Just above the knee, a robot leg pushes on the wearer's thigh through this part. It bolts to a bracket 64 mm wide and 24 high with two M5 screws 48.2 mm apart; the middle between them is the datum. The thigh with its 5 mm padding takes about 148 mm fore and aft, centred 9 mm ahead of the datum, and is put in from the inner side. A buckle for a 38 mm strap goes on in front with two M3 screws 22 mm apart, and the strap's other end at the rear with two 4 mm rivets 20 mm apart. The knee's 50 N m can act between this cuff and the next, as little as 95 mm away, which gives 530 N forward or back. Annual need: 100.

The shell is an open hook: a flat 64 mm wide on the bracket, then two bends of 45° on each side up to wings that the thigh pushes against. The inner side stays open for the leg, and a strap closes it.

The thigh's 530 N acts on a wing about 50 mm from the flat. At the bracket's edge this gives 26.5 N m, and a sheet 76 mm wide and 3 thick sees 26,500 / (76 × 9 / 6) = 232 MPa. That is close to the yield of 6061, so the sheet is 7075.

Hard 7075 cracks in tight bends. All bends therefore have an inner radius of 24 mm, eight times the thickness, which also suits a thigh.

The blank is laser cut with its holes and then bent. Corners of radius 14 keep the ends from digging in. The buckle sits on the slanted flat in front, where the wearer can reach it.

CAD program (FreeCAD, mm):

```python
"""Lower cuff shell."""

import math
import FreeCAD as App
import Part
from FreeCAD import Vector

CHANNEL_W = 39.2
RAIL_W = 9
RAIL_X = (CHANNEL_W + RAIL_W) / 2
CUFF_T = 3
CUFF_H = 86
CUFFS = {"lower": (86, 68, 138, 27, 27)}  # front, rear, width, first and second radius
CLEAR = {3: 3.4, 5: 5.5}


def outline(corners):
    """A face through corners (x, y) or (x, y, radius)."""
    arcs = []
    for before, here, after in zip(corners[-1:] + corners[:-1], corners, corners[1:] + corners[:1]):
        at, r = Vector(here[0], here[1], 0), here[2] if len(here) > 2 else 0
        if not r:
            arcs.append((at, None, at))
            continue
        back = (Vector(before[0], before[1], 0) - at).normalize()
        on = (Vector(after[0], after[1], 0) - at).normalize()
        half = math.acos(max(-1, back.dot(on))) / 2
        middle = at + (back + on).normalize() * (r / math.sin(half) - r)
        arcs.append((at + back * (r / math.tan(half)), middle, at + on * (r / math.tan(half))))
    edges = []
    for (start, middle, end), following in zip(arcs, arcs[1:] + arcs[:1]):
        if middle is not None:
            edges.append(Part.Arc(start, middle, end).toShape())
        if (following[0] - end).Length > 1e-6:
            edges.append(Part.LineSegment(end, following[0]).toShape())
    return Part.Face(Part.Wire(edges))


def shifted(corners, by):
    """Corners of an open path moved to the left of their way."""
    ways = [Vector(b[0] - a[0], b[1] - a[1], 0).normalize() for a, b in zip(corners, corners[1:])]
    moved = []
    for k, corner in enumerate(corners):
        if k in (0, len(corners) - 1):
            u = ways[0] if k == 0 else ways[-1]
            moved.append((corner[0] - u.y * by, corner[1] + u.x * by))
            continue
        u, v = ways[k - 1], ways[k]
        turn = u.cross(v).z
        step = (v - u) * (by / turn)
        moved.append((corner[0] + step.x, corner[1] + step.y, corner[2] - math.copysign(1, turn) * by))
    return moved


def band(path, near, far):
    """The section of a strip that lies between two distances to the left of a path."""
    return outline(shifted(path, near) + shifted(path, far)[::-1])


def holes(points, d, mouth, floor, on):
    """Cylinders for holes from mouth to floor, along the normal of a placement."""
    down = on.Rotation.multVec(Vector(0, 0, -1))
    return [Part.makeCylinder(d / 2, mouth - floor, on.multVec(Vector(x, y, mouth)), down) for x, y in points]


def cuff_screws(y):
    return [(RAIL_X, y), (-RAIL_X, y)]


BUCKLE_SCREWS, STRAP_RIVETS = [(-6, 11), (-6, -11)], [(-7, 10), (-7, -10)]
CUFF_FLAT = 32  # half the flat that is screwed to the bracket


def cuff_path(size):
    """The shell's outer face from the rear wing's end to the front wing's: x forward, y toward the other leg."""
    front, rear, width, first, second = CUFFS[size]
    knee = CUFF_FLAT + first * math.tan(math.radians(22.5))

    def wing(s, reach, end):
        return [
            (s * knee, 0, first),
            (s * reach, reach - knee, second),
            (s * reach, reach - knee + second * math.tan(math.radians(22.5)) + end),
        ]

    return wing(-1, rear, 16)[::-1] + wing(1, front, 8)


def cuff_buckle_place(size):
    """On the front wing's slanted flat: x along the strap, z outward."""
    (x0, y0, r0), (x1, y1, r1) = cuff_path(size)[3:5]
    middle = (math.hypot(x1 - x0, y1 - y0) + (r0 - r1) * math.tan(math.radians(22.5))) / 2
    slant = App.Placement(Vector(x0, y0, 0), App.Rotation(Vector(0, 0, 1), 45))
    return slant * App.Placement(Vector(middle - 5, 0, 0), App.Rotation(Vector(1, 0, 0), 90))


def rivet_plane(size):
    """On the rear wing's outer face, at its end."""
    x, y = cuff_path(size)[0][:2]
    return App.Placement(Vector(x, y, 0), App.Rotation(Vector(0, 1, 0), Vector(0, 0, -1), Vector(-1, 0, 0), "ZXY"))


def strip(path, near, far, width, corner):
    """A strip of that width along z, with its end corners rounded."""
    face = band(path, near, far)
    face.translate(Vector(0, 0, -width / 2))
    piece = face.extrude(Vector(0, 0, width))
    middle = shifted(path, (near + far) / 2)
    ends = [middle[0], middle[-1]]
    edges = []
    for e in piece.Edges:
        c = e.CenterOfMass
        if abs(c.z) > 1 and any(math.hypot(c.x - p[0], c.y - p[1]) < 0.01 for p in ends):
            edges.append(e)
    return piece.makeFillet(corner, edges)


size = "lower"

shell = strip(cuff_path(size), 0, CUFF_T, CUFF_H - 10, 14)
bracket_plane = App.Placement(Vector(0, 0, 0), App.Rotation(Vector(1, 0, 0), 90))
cutters = holes(cuff_screws(0), CLEAR[5], 1, -CUFF_T - 1, bracket_plane)
cutters += holes(BUCKLE_SCREWS, CLEAR[3], 1, -CUFF_T - 1, cuff_buckle_place(size))
cutters += holes(STRAP_RIVETS, 4.1, 1, -CUFF_T - 1, rivet_plane(size))

result = shell.cut(cutters)
Part.show(result)
```
